A slip ring feeds the telescope of a surveying instrument through the end of its tilt shaft. One half turns with the shaft. We need the part that holds the other half still, facing it across a gap of 0.6 mm.

The fixed half is a ring of 40 mm diameter with two M2.5 threads in its back, 32 mm apart. Two hexagon spacers with M3 threads stand either side of it, 88 mm apart, on the same line through the shaft's centre. Their ends are level with the ring's back. Six brushes push the ring away from the shaft with about 0.5 N each; the gap should change by less than 0.1 mm.

Under the cover there is a space 110 mm long on the spacers' line, 30 mm wide and 11 mm deep behind the ring's back. It is dry there. Quantity: 1,000 a year.

Ring and spacers end in one plane, so a flat strip joins them without a bend. I cut it by laser from 2 mm aluminium 5052 and tumble it; a stamping tool isn't worth while for 1,000 simple plates a year.

The strip is 14 mm wide with round ends and 102 mm long, inside the 110 mm space. It has two holes of 3.4 mm, 88 mm apart, for the spacers' M3 screws, and two of 2.9 mm, 32 mm apart, for the ring's M2.5 screws. Their clearance lets the ring be centred on the shaft before the screws are tightened.

Stiffness settles the thickness. Taken as one load in mid-span, 3 N bends the strip by 3 × 88³/(48 × 70,000 × 9.3) = 0.07 mm, within the 0.1 mm allowed. With 1.5 mm sheet it would be 0.15 mm.

The model, in CadQuery:

```python
"""Brush plate."""

import cadquery as cq

CLEARANCE = {2: 2.4, 2.5: 2.9, 3: 3.4, 4: 4.5}
PILLAR_R = 44
BRUSH_PLATE_T = 2
BRUSH_SCREW_R = 16

plate = cq.Workplane("XY").slot2D(2 * PILLAR_R + 14, 14).extrude(BRUSH_PLATE_T)
for x, d in ((PILLAR_R, CLEARANCE[3]), (BRUSH_SCREW_R, CLEARANCE[2.5])):
    plate = (
        plate.faces(">Z")
        .workplane(origin=(0, 0, BRUSH_PLATE_T))
        .pushPoints([(x, 0), (-x, 0)])
        .hole(d)
    )

result = plate
```
